- This upright plate is the rocking arm that joins a drive wheel and a front caster on one side of a mobile robot.
- Datum: drive axle, 62.5 mm above the floor. Sizes in mm.
- Gearbox and bearing housing, one on each face: common spigot of 48 g6, four M5 screws on a 46 square; housing flange 78 across.
- Pivot boss, 40 across, welded in: 130 ahead, 32.5 up.
- Caster: swivel axis 310 ahead and 21 outboard of the plate; its welded pad's underside is 87.5 up. The 125 wheel trails by 38 and swivels fully.
- Buffers, 20 across, end the swing at 4 degrees each way: lower faces 119.5 up at 285 ahead, and 92.5 up at 164 behind.
- Front outrigger, a chassis arm up to 40 wide, crosses over the plate 164 ahead: underside 107.5 up. The plate clears it over the whole swing.
- Ballast stack: two M8 screws, 50 apart, centred 134 behind and 31.5 up.
- Load: 1520 N up and 1300 N aft at the caster's axle.
- 800 a year, left and right.

Everything lies near one plane, so a flat 8 mm plate does the job and serves both sides. It is S355 because the caster stands 25 mm off the plate's middle and so bends and twists it.

The weakest place is just behind the caster's pad, where the buffer above and the swivelling caster below leave 20.5 mm of depth. The aft force acts 97 mm below it and 25 mm beside it: 1300 x 97 / 560 + 1300 x 25 / 219 = 373 MPa from bending alone, against 355. The tip may yield locally at the full load, which a test must settle. Inside corners have 20 mm radii.

The upper edge is set by the buffers and the front outrigger. It lies 107.8 mm above the axle at the front and 71.1 mm at the rear, so each end lands after 4 degrees. Under the outrigger it dips to 87.5 mm, which leaves 20 mm of room when the plate is level and 16 mm when its front has swung fully up. The belly follows the housing's flange and stays 23.5 mm off the floor.

The outline is laser cut and the ballast holes are tapped M8. The 48 mm bore is finished to H7 after boss and pad are welded, because welding would pull it out of round. One bore centres both housing and gearbox.

The model, in build123d:

```python
"""Bogie plate. Joins front caster, pivot, drive and ballast stack; its neck passes over the caster's wheel.

The origin lies on the floor under the drive axle, 62.5 below it, in the middle of the plate's thickness.
x points aft (the robot's y) and y points up (the robot's z).
"""

import math
from build123d import *

WALL = 4  # of the robot's plastic skirt, not of this plate
SKIRT_TOP = 182
WHEEL_D = 125
AXLE_Z = WHEEL_D / 2
CASTER_Y = 310
CASTER_HIGH = 150
PIVOT_Y, PIVOT_Z = -130, 95  # bogie pivot
BOGIE_SWING = 4
PLATE_T = 8  # bogie plates, outriggers and weights
ARM_X = 186  # outer face of a bogie plate
BOSS_D = 40
HOUSING_FLANGE_D = 78
PILOT_BORE = 48
GEARBOX_PITCH = 46
WEIGHT = (96, 78)
WEIGHT_Y = 134
WEIGHT_Z = 94
WEIGHT_PITCH = 50
BUFFER_D, BUFFER_H = 20, 15
LEDGE_Z = SKIRT_TOP - WALL  # top of the outriggers: chassis arms that carry the skirt, and at the rear the buffers
OUTRIGGER_YS = (-164, 164)
CROSS_BAR_Y = -285
CROSS_BAR_Z = 197
CUT = Mode.SUBTRACT


def both(half):
    return -half, half


def rod(d, z0, z1, mode=Mode.ADD):
    """A cylinder on the z axis."""
    with Locations((0, 0, (z0 + z1) / 2)):
        Cylinder(d / 2, abs(z1 - z0), mode=mode)


def holes(seats, d, deep=12):
    """A hole under each seat."""
    with Locations(*seats):
        rod(d, 1, -deep, CUT)


def outline(corners, plane=Plane.XY):
    """A face through corners (u, v) or (u, v, radius)."""
    face = Face(Wire.make_polygon([c[:2] for c in corners]))
    for u, v, radius in (c for c in corners if len(c) == 3):
        face = face.fillet_2d(radius, [min(face.vertices(), key=lambda p: math.hypot(p.X - u, p.Y - v))])
    return plane * (face if face.normal_at().Z > 0 else -face)


def grid(across, along, z=0):
    return [Pos(x, y, z) for x in sorted({*both(across / 2)}) for y in sorted({*both(along / 2)})]


def each(places, fixings):
    return [place * fixing for place in places for fixing in fixings]


ENDS = [Rot(Z=0), Rot(Z=180)]
GEARBOX_FIXINGS = grid(GEARBOX_PITCH, GEARBOX_PITCH)
BUFFER_FIXING = Pos(ARM_X - PLATE_T / 2, 0)
BUFFER_SEATS = [Pos(0, y, z) * end * BUFFER_FIXING for end in ENDS for y, z in ((CROSS_BAR_Y, CROSS_BAR_Z), (OUTRIGGER_YS[1], LEDGE_Z - PLATE_T))]


def buffer_land(buffer):
    """The height of the bogie plate's edge that meets a buffer after a full swing."""
    lever, swing = abs(buffer.position.Y - PIVOT_Y) + BUFFER_D / 2, math.radians(BOGIE_SWING)
    return round(PIVOT_Z + (buffer.position.Z - BUFFER_H - PIVOT_Z) * math.cos(swing) - lever * math.sin(swing), 1)


ARM_AXLE = Pos(0, AXLE_Z, PLATE_T / 2)
ARM_GEARBOX_FIXINGS = each([ARM_AXLE], GEARBOX_FIXINGS)
ARM_WEIGHT_FIXINGS = each([Pos(WEIGHT_Y, WEIGHT_Z, PLATE_T / 2)], grid(WEIGHT_PITCH, 0))

head, tail = map(buffer_land, BUFFER_SEATS[:2])
tip, end, belly = -CASTER_Y - 12, WEIGHT_Y + WEIGHT[0] / 2, AXLE_Z - HOUSING_FLANGE_D / 2
with BuildPart() as plate:
    under = [(tip, CASTER_HIGH), (-268, CASTER_HIGH, 20), (-235, 132, 20), (-196, 120, 20), (-166, 64, 20), (-62, 60, 20), (-34, belly, 16), (34, belly, 16), (62, 55, 20), (end, 55, 8)]
    over = [(end, tail, 8), (-80, tail, 20), (-120, CASTER_HIGH, 20), (-194, CASTER_HIGH, 20), (-226, head, 20), (CROSS_BAR_Y - 16, head, 10), (tip, CASTER_HIGH + 13, 3)]
    extrude(outline(under + over), PLATE_T / 2, both=True)
    holes([ARM_AXLE], PILOT_BORE)
    holes(ARM_GEARBOX_FIXINGS, 5.5)
    holes([Pos(PIVOT_Y, PIVOT_Z, PLATE_T / 2)], BOSS_D + 0.3)
    holes(ARM_WEIGHT_FIXINGS, 8)

result = plate.part
```
